Please design the lid that closes the underside of a small steering servo, 300,000 a year. Take z = 0 at the seam, downward positive, and x = 0 at mid-length.

The case above is 29.2 x 13.4 mm outside. Its rim has a locating recess, 0.5 mm deep and 27.76 x 11.96 mm. Four 1.4 mm screws with heads 2.5 mm across and 0.8 high pass up through the lid at x ±12.6, y ±4.7, with the heads' seats at z 5.6. Heads may not stand out below, and the car leaves 9 mm under the seam.

The motor's axis is at x -5.8. Its 12 mm back face lies at z 4.4, with a 4 mm central boss and solder tabs at y ±3.2; the tabs reach z 5.3 and the wires soldered to them 5.4. It weighs 7 g and must not drop more than 0.3 mm on rough ground. At the +x end a 6.3 x 2.7 mm upright grommet is trapped half in the lid. Expect dust and damp.

The lid carries little load but must fit its neighbours closely, so it is a plain ABS moulding: a tray 6.7 mm deep with 1.2 mm walls and a 1 mm floor. The floor's inside lies at 5.7 mm, 0.4 mm below the solder tabs and 0.3 mm below their wires.

A lip 0.5 mm high and 0.5 mm thick enters the case's recess with 0.08 mm of play a side, which locates the lid and hinders dust. Notches 1.1 mm deep at the corners take the 0.8 mm screw heads, so nothing stands out below. The screws pass through 1.7 mm holes in corner bosses.

Two posts, 1.2 x 3 mm and 1.15 mm high, stand 4.3 mm either side of the motor's axis. There they miss its boss and its tabs, and their tops lie 0.15 mm below it. The wires keep 0.15 mm of room when the motor rests on the posts. This sets the floor's depth: 0.2 mm higher, it would be only 0.1 mm below the wires, so they would strike first, and their solder joints would take the motor's blows. Half the grommet's seat is cut into the end wall, so closing the lid traps it.

The model, in build123d:

```python
"""Bottom cover. Here z points up and the seam lies at z = 6.8, so the brief's z is 6.8 less the z used here."""

from math import radians, tan
from build123d import *

LENGTH, WIDTH, CORNER = 29.0, 13.2, 1.0
WALL, SKIN, DRAFT, EDGE = 1.2, 1.0, 0.6, 0.2  # side walls; floor
Z_BASE = 0.1  # low enough that the motor meets the posts before its wires meet the floor
Z_LOW_SEAM = 6.8
LIP = 0.5
LIP_HEIGHT = 0.5
LEAD_IN = 0.3
SCREW_X, SCREW_Y = 12.6, 4.7
SCREW_CLEAR, CLEAR_BOSS = 1.8, 1.8  # the through hole in the case above, 0.1 wider than the lid's; a boss's radius
Z_NOTCH, NOTCH = 1.2, 3.3
X_MOTOR = -5.8
Z_PLATE = 17.4
RIB = 1.2
MOTOR_LENGTH = 15.0
POST_X, POST_LENGTH, HOLD_ROOM = 4.3, 3.0, 0.15
NECK = (6.3, 2.7)
UP = (Align.CENTER, Align.CENTER, Align.MIN)
SLOPE = tan(radians(DRAFT))


def level(z):
    return Plane.XY.offset(z)


def at_height(shapes, z):
    """Those edges that lie flat at z."""
    return shapes.filter_by(lambda edge: max(abs(edge.position_at(t).Z - z) for t in (0, 0.3, 1)) < 1e-4)


def case_outline(inset=0.0):
    with BuildSketch() as outline:
        RectangleRounded(LENGTH - 2 * inset, WIDTH - 2 * inset, max(CORNER - inset, 0.5))
    return outline.sketch


def room(mouth, floor, inset=WALL, boss_radius=CLEAR_BOSS):
    """The drafted inside of the case between its four screw bosses, from its open end to its floor."""
    with BuildPart() as inside:
        for z, thicker in ((mouth, 0), (floor, SLOPE * abs(floor - mouth))):
            boss = boss_radius + thicker
            with BuildSketch(level(z)):
                Rectangle(LENGTH - 2 * (inset + thicker), WIDTH - 2 * (inset + thicker))
                with GridLocations(2 * (SCREW_X + boss_radius), 2 * (SCREW_Y + boss_radius), 2, 2):
                    RectangleRounded(2 * (boss_radius + boss), 2 * (boss_radius + boss), boss, mode=Mode.SUBTRACT)
        loft(ruled=True)
        upright = inside.edges() - at_height(inside.edges(), mouth) - at_height(inside.edges(), floor)
        fillet(upright.filter_by(lambda edge: abs(edge.center().X) > SCREW_X + EDGE or abs(edge.center().Y) > SCREW_Y + EDGE), 2 * EDGE)
        fillet(at_height(inside.edges(), floor), LEAD_IN)
    return inside.part


def screw_places(z):
    return [(x, y, z) for x in (-SCREW_X, SCREW_X) for y in (-SCREW_Y, SCREW_Y)]


def socket(diameter, depth, draft=0.0, flare=LEAD_IN / 2):
    """A hole along +z from z = 0, with a lead-in at its mouth."""
    with BuildPart() as tool:
        with BuildSketch(Plane.XZ):
            Polygon((0, 0), (diameter / 2 + flare, 0), (diameter / 2, LEAD_IN), (diameter / 2 - tan(radians(draft)) * depth, depth), (0, depth), align=None)
        revolve(axis=Axis.Z)
    return tool.part


def lead_notch():
    # The seat of the grommet's neck, half in the middle case and half in the bottom cover
    with BuildPart() as tool:
        with BuildSketch(Plane.YZ.offset(LENGTH / 2 - WALL - LEAD_IN)):
            with Locations((0, Z_LOW_SEAM)):
                SlotOverall(*NECK, rotation=90)
        extrude(amount=2 * WALL)
    return tool.part


floor, rim = Z_BASE + SKIN, Z_LOW_SEAM + LIP_HEIGHT
with BuildPart() as cover:
    extrude(level(Z_LOW_SEAM) * case_outline(), amount=Z_BASE - Z_LOW_SEAM, taper=DRAFT)
    fillet(at_height(cover.edges(), Z_BASE), EDGE)
    extrude(level(Z_LOW_SEAM) * case_outline(WALL - LIP), amount=LIP_HEIGHT)
    chamfer(at_height(cover.edges(), rim), EDGE / 2)
    add(room(rim, floor), mode=Mode.SUBTRACT)
    add(lead_notch(), mode=Mode.SUBTRACT)

    # Corner notches and holes for the screws
    with BuildSketch(level(Z_BASE)):
        with GridLocations(LENGTH, WIDTH, 2, 2):
            RectangleRounded(2 * NOTCH, 2 * NOTCH, NOTCH - (LENGTH / 2 - SCREW_X))
    extrude(amount=Z_NOTCH - Z_BASE, mode=Mode.SUBTRACT)
    with Locations(*(Location(place, (180, 0, 0)) for place in screw_places(rim))):
        add(socket(SCREW_CLEAR - EDGE / 2, rim, DRAFT), mode=Mode.SUBTRACT)

    # Two posts keep the motor from dropping out of its seat
    with Locations((X_MOTOR, 0, floor)):
        with GridLocations(2 * POST_X, 0, 2, 1):
            Box(RIB, POST_LENGTH, Z_PLATE - MOTOR_LENGTH - HOLD_ROOM - floor, align=UP)

result = cover.part
```
